A centrifuge's rotor runs inside a steel guard ring, and this part closes the ring's underside. It also carries the bowl and anchors the cover inside it. The datum is the ring's axis and lower edge.
- Ring: 5 mm strip, 163 mm high, finished bore 402 mm; it is rolled and welded in our shop.
- Bowl: 1 mm stainless, its underside 9 mm above the datum and flat out to radius 155. It has a 168 mm hole.
- Cover: four M3 screws at radius 94, at 45, 135, 225 and 315 degrees, end 5 mm below the bowl's underside.
- A silicone collar, 168 mm outside, hangs through the middle. A swaying motor leans on it.
- At least 4 mm of ring must stay free below for a weld.

The rotor stores 16 kJ. One per machine, 150 a year.

It is welded to the ring, so it is plain S235. A flat disc with five holes needs only laser cutting and tapping.

The disc is 401.6 mm across. The ring is drawn tight round it before its seam is welded, so this part sets the ring's size and roundness, and no rolling gauge is needed. The remaining gap is 0.2 mm at the radius.

At 3 mm thick it gives each M3 screw six turns of thread, enough to hold a light cover without nuts that nobody could reach. It also leaves 6 mm of ring below it for the fillet weld.

The middle hole is 168 mm, in line with the bowl's, so the collar bears on both edges. It is painted after welding, with the threads masked.

Whether the welded guard holds a broken rotor has to be shown by a burst test.

The part in CadQuery (millimetres):

```python
"""Guard floor. The rolled ring is drawn tight round it before its seam is welded, and so takes its size from it.

Its underside is at z = 0, which is 6 mm above the ring's lower edge."""

import math
import cadquery as cq

MOTOR_HOLE = 168
GUARD_R = 201
GUARD_FLOOR_T = 3
DIAGONALS = (45, 135, 225, 315)
COVER_SCREW_R = 94


def polar(r, angle, about=(0, 0)):
    return about[0] + r * math.cos(math.radians(angle)), about[1] + r * math.sin(math.radians(angle))


COVER_SCREWS = [polar(COVER_SCREW_R, a) for a in DIAGONALS]

result = (
    cq.Workplane("XY")
    .circle(GUARD_R - 0.2)
    .circle(MOTOR_HOLE / 2)
    .pushPoints(COVER_SCREWS)
    .circle(3 / 2)
    .extrude(GUARD_FLOOR_T)
)
```
